The standing body of a table-top robot arm bolts to a steel frame and carries the shoulder drive; positions are from the vertical shoulder axis, heights from the frame. Four M8 screws sit 75 mm to each side, 45 ahead and 105 behind, with 6 mm pins at 75 right, 20 ahead and 75 left, 80 behind; the drive drops in from above at 162 high, with a 100 mm spigot, six M4 screws on 118 mm, a 6 mm pin 56.5 behind and a 60 mm square motor hanging 90 mm down. Behind it come two M8 stop screws (50 out, 67 behind, 10 kN sideways), four M4 threads for the user's own fixtures (50 out, 92 and 112 behind), an M32 × 1.5 conduit fitting (109 behind) and a flat rear panel (133 behind, M4 at 56.5 out, 12 and 156.5 high) whose connectors reach 49 right, 44 left, 28 to 149 high; three earth wires need bare metal, the drive twists with 137 N m, and 1,500 are needed yearly for dry halls.

The base must be a stiff box that swallows a motor and opens at the top and rear. That suits a gravity die casting in A356 round a sand core, with 1° draft and walls of about 7 mm; at 1,500 a year the die is worth having.

The deck is 16 mm thick under the drive and the stop screws, which gives the M8 threads two diameters of hold. It thins to 10 mm at the conduit thread. That thread is drilled and tapped 11 mm deep, right through; at 10 mm it would leave a 1 mm crescent of the window's head under its rear edge, up to 4.5 mm wide, where the cables come out. The 100 mm bore locates the spigot and lets the motor through, since its diagonal is under 85 mm. The rear window is 100 × 129 mm, just larger than the connectors' field, in a frame 10 mm thick.

The foot spreads to 170 mm to reach the M8 screws, and spot faces give them flat seats on the cast surface. A bar in the window's side is milled 8 mm in from the rear face and left unpainted, with three M4 threads, one for each earth wire.

CAD program (build123d, mm):

```python
"""Base."""

import functools
import math
from collections import namedtuple
from build123d import *

STOCK = 1.5  # on the castings' machined faces
LEAD_IN = 0.5
EDGE_BREAK = 0.5
BASE_HEIGHT, BASE_RADIUS, BASE_REAR, BASE_WALL = 162, 66.5, -133, 7
DECK, REAR_DECK, DECK_STEP, FRAME = 16, 10, -76, 10
FOOT_WIDTH, FOOT_FRONT, FOOT_THICK, FOOT_SQUARE, FOOT_HOLE_Y = 170, 72, 10, 150, 45
WING_FRONT = 58
WING_CORNER = 12
FOOT_BLEND = 2
SPOT_FACE = (17, 1)
WINDOW_WIDTH, WINDOW_LOW, WINDOW_HIGH = 100, 22, 151
CONDUIT_Y = -109
CONDUIT_THREAD = 32
CONDUIT_PITCH = 1.5
STOP_X, STOP_Y, STOP_SCREW = 50, -67, (8, 16)
USER_X, USER_Y = 50, (-92, -112)
EARTH_EAR, EARTH_EAR_BACK, EARTH_EAR_Z = 14, 8, (67, 79, 91)  # the earth bar in the window's side, milled and left bare, a screw for each wire
DOWEL, DOWEL_Y, DOWEL_OUT = (6, 12), -56.5, 3  # pressed in here, it enters a radial slot in the drive's flange once the spigot has entered, clocks the drive and backs up its screws
FLANGE_CIRCLE = 118
SPIGOT_D = 100
REAR_SCREWS = ((56.5, 156.5), (56.5, 12))
UP = (Align.CENTER, Align.CENTER, Align.MIN)
COARSE = {2: 0.4, 3: 0.5, 4: 0.7, 5: 0.8, 6: 1.0, 8: 1.25, 10: 1.5}
CLEAR = {2: 2.2, 3: 3.4, 4: 4.5, 5: 5.5, 8: 9}
DRILL_POINT = 140


def polar(radius, angle, centre=(0, 0)):
    return centre[0] + radius * math.cos(math.radians(angle)), centre[1] + radius * math.sin(math.radians(angle))


def ring(circle, count, first=0, centre=(0, 0)):
    return [polar(circle / 2, first + 360 * k / count, centre) for k in range(count)]


def slab(plan, z0, z1, draft=0.0):
    """The plan at z0, carried to z1; it narrows on the way by the draft."""
    with BuildPart(mode=Mode.PRIVATE) as block:
        extrude(Pos(0, 0, z0) * plan, abs(z1 - z0), dir=(0, 0, 1), taper=draft)
    return block.part if z1 > z0 else block.part.mirror(Plane.XY.offset(z0))


def lean(height, draft):
    return height * math.tan(math.radians(draft))


def turned(*outline):
    """A body of revolution about Z, from radii and heights."""
    section = Face(Wire.make_polygon([(r, 0, z) for r, z in outline]))
    return Solid.revolve(section, 360, Axis.Z)


def level(part, z):
    return part.edges().filter_by(lambda e: abs(e.bounding_box().min.Z - z) + abs(e.bounding_box().max.Z - z) < 0.01)


def outer_face(part, way):
    """The flat face that lies furthest along way."""
    axis = Axis((0, 0, 0), way)
    return part.faces().filter_by(axis).sort_by(axis)[-1]


Holes = namedtuple("Holes", "name plane spots d depth through pitch sink edge", defaults=(True, 0, None, 0))


def top(z):
    return Plane.XY.offset(z)


def underside(z):
    return Plane((0, 0, z), x_dir=(1, 0, 0), z_dir=(0, 0, -1))


def tapped(name, plane, spots, d, depth, through=False, pitch=None):
    return Holes(name, plane, spots, d, depth, through, pitch or COARSE[d])


def dowel_holes(name, plane, spots, d, depth, pressed):
    """Reamed and blind, a millimetre deeper than the dowel goes."""
    return Holes(name, plane, spots, d + (-0.02 if pressed else 0.01), depth + 1, False)


def drilled_depth(holes):
    return holes.depth + 3 * holes.pitch


def drill(*patterns):
    """Cuts the patterns from the part that is being built."""
    for holes in patterns:
        r, core = holes.d / 2, (holes.d - holes.pitch) / 2
        mouth = [(holes.sink[0] / 2, 0), (holes.sink[0] / 2, -holes.sink[1]), (r, -holes.sink[1])] if holes.sink else [(r, 0)]
        if holes.edge:
            mouth[:1] = [(mouth[0][0] + holes.edge, 0), (mouth[0][0], -holes.edge)]
        deep = drilled_depth(holes)
        step = [(core, -holes.depth), (core, -deep)] if holes.pitch else []
        floor = [(0, -holes.depth)] if holes.through else [*step, (0, -deep - lean(core, 90 - DRILL_POINT / 2))]
        cutter = turned((0, 0), *mouth, (r, -holes.depth), *floor)
        add([holes.plane * Pos(*spot) * cutter for spot in holes.spots], mode=Mode.SUBTRACT)


FOOT_SPOTS = [(x, y) for x in (-FOOT_SQUARE / 2, FOOT_SQUARE / 2) for y in (FOOT_HOLE_Y, FOOT_HOLE_Y - FOOT_SQUARE)]
FOOT_HOLES = Holes("foot holes", top(FOOT_THICK + FOOT_BLEND), FOOT_SPOTS, CLEAR[8], FOOT_THICK + FOOT_BLEND, sink=(SPOT_FACE[0], SPOT_FACE[1] + FOOT_BLEND))
BASE_DOWELS = Holes("locating holes", underside(0), [(FOOT_SQUARE / 2, -20), (-FOOT_SQUARE / 2, 80)], 6, FOOT_THICK)  # 6 H7
STOP_SPOTS = [(-STOP_X, STOP_Y), (STOP_X, STOP_Y)]
BASE_HOLES_TOP = [
    tapped("flange screws", top(BASE_HEIGHT), ring(FLANGE_CIRCLE, 6), 4, 11.5),
    tapped("shoulder stops", top(BASE_HEIGHT), STOP_SPOTS, STOP_SCREW[0], DECK, True),
    tapped("user holes", top(BASE_HEIGHT), [(x, y) for x in (-USER_X, USER_X) for y in USER_Y], 4, 6),
]
BASE_CONDUIT = tapped("conduit fitting", top(BASE_HEIGHT), [(0, CONDUIT_Y)], CONDUIT_THREAD, BASE_HEIGHT - WINDOW_HIGH, True, CONDUIT_PITCH)  # through the window's head too, which reaches below the rear deck
REAR_FACE = Plane.XZ.offset(-BASE_REAR)
REAR_SCREW_SPOTS = [(side * x, z) for x, z in REAR_SCREWS for side in (-1, 1)]
EARTH_X, EARTH_SPAN = (EARTH_EAR - WINDOW_WIDTH) / 2, EARTH_EAR_Z[-1] - EARTH_EAR_Z[0] + EARTH_EAR
EARTH_SPOTS, EARTH_FACE_X = [(EARTH_X, z) for z in EARTH_EAR_Z], EARTH_X - 5
BASE_HOLES_REAR = [tapped("rear panel screws", REAR_FACE, REAR_SCREW_SPOTS, 4, 7), tapped("earth screws", REAR_FACE.offset(-EARTH_EAR_BACK), EARTH_SPOTS, 4, 8.5)]
BASE_PIN = dowel_holes("flange's dowel", top(BASE_HEIGHT), [(0, DOWEL_Y)], DOWEL[0], DOWEL[1] - DOWEL_OUT, True)


def base_plan(radius, rear, corner):
    with BuildSketch(mode=Mode.PRIVATE) as plan:
        with BuildLine():
            Polyline((-radius, 0), (-radius, rear), (radius, rear), (radius, 0))
            ThreePointArc((radius, 0), (0, radius), (-radius, 0))
        make_face()
        if corner:
            fillet(plan.vertices().group_by(Axis.Y)[0], corner)
    return plan.face()


@functools.cache
def base_outside():
    """The base as the die forms it, with its stock."""
    rear = BASE_REAR - STOCK - lean(BASE_HEIGHT, 1)
    with BuildPart(mode=Mode.PRIVATE) as block:
        add(slab(base_plan(BASE_RADIUS, rear, 0), -STOCK, BASE_HEIGHT + STOCK, 1))
        with BuildSketch(mode=Mode.PRIVATE) as foot:
            with Locations((0, rear)):
                Rectangle(FOOT_WIDTH, WING_FRONT - rear, align=(Align.CENTER, Align.MIN))
            Circle(FOOT_FRONT)
            fillet(foot.vertices().filter_by(lambda v: abs(v.Y - WING_FRONT) < 0.01), WING_CORNER)
        add(slab(foot.face(), -STOCK, FOOT_THICK, 1))
        foot_top = block.faces().filter_by(Plane.XY).sort_by(Axis.Z)[1]
        fillet(foot_top.edges().filter_by(lambda e: e.center().Y > BASE_REAR and math.hypot(e.center().X, max(e.center().Y, 0)) < BASE_RADIUS), FOOT_BLEND)
    return block.part


@functools.cache
def base_hollow():
    """The room for the shoulder motor, with the rear window and the top opening."""
    with BuildPart(mode=Mode.PRIVATE) as room:
        add(slab(base_plan(BASE_RADIUS - BASE_WALL, BASE_REAR + FRAME, 5), BASE_WALL, BASE_HEIGHT - REAR_DECK, 1))
        with BuildSketch(Plane.YZ):
            Polygon((DECK_STEP, BASE_HEIGHT - DECK), (BASE_RADIUS, BASE_HEIGHT - DECK), (BASE_RADIUS, BASE_HEIGHT), (DECK_STEP - DECK, BASE_HEIGHT), align=None)
        extrude(amount=BASE_RADIUS, both=True, mode=Mode.SUBTRACT)
        fillet(level(room, BASE_WALL), 4)
        fillet([e for e in level(room, BASE_HEIGHT - DECK) if e.center().Y > DECK_STEP + 1], 3)
        with BuildSketch(REAR_FACE.offset(-2 * FRAME)):
            with Locations((0, (WINDOW_LOW + WINDOW_HIGH) / 2)):
                RectangleRounded(WINDOW_WIDTH, WINDOW_HIGH - WINDOW_LOW, 6)
        extrude(amount=3 * FRAME)
        with BuildSketch(REAR_FACE.offset(STOCK - EARTH_EAR_BACK)):
            with Locations((EARTH_X - EARTH_EAR, EARTH_EAR_Z[1])):
                RectangleRounded(3 * EARTH_EAR, EARTH_SPAN, 5)
        extrude(amount=-EARTH_EAR - STOCK, mode=Mode.SUBTRACT)
        with Locations((0, 0, BASE_HEIGHT - 2 * DECK)):
            Cylinder(SPIGOT_D / 2 - STOCK, 3 * DECK, align=UP)
    return room.part


with BuildPart() as base:
    add(base_outside())
    add(base_hollow(), mode=Mode.SUBTRACT)
    with Locations((0, BASE_REAR, 0)):
        Box(2 * FOOT_WIDTH, 2 * FOOT_WIDTH, BASE_HEIGHT, align=(Align.CENTER, Align.MIN, Align.MIN), mode=Mode.INTERSECT)
    foot, deck, rear = (outer_face(base, way) for way in ((0, 0, -1), (0, 0, 1), (0, -1, 0)))
    chamfer({*foot.edges(), *deck.outer_wire().edges(), *rear.edges()}, EDGE_BREAK)
    r, z = SPIGOT_D / 2, BASE_HEIGHT
    add(turned((0, z), (r + LEAD_IN, z), (r, z - LEAD_IN), (r, z - DECK - 1), (0, z - DECK - 1)), mode=Mode.SUBTRACT)
    with BuildSketch(REAR_FACE):
        with Locations((EARTH_FACE_X, EARTH_EAR_Z[1])):
            Rectangle(2 * EARTH_EAR, 2 * EARTH_SPAN, align=(Align.MIN, Align.CENTER))
    extrude(amount=-EARTH_EAR_BACK, mode=Mode.SUBTRACT)
    drill(FOOT_HOLES, BASE_DOWELS, *BASE_HOLES_TOP, BASE_PIN, BASE_CONDUIT, *BASE_HOLES_REAR)

result = base.part
```
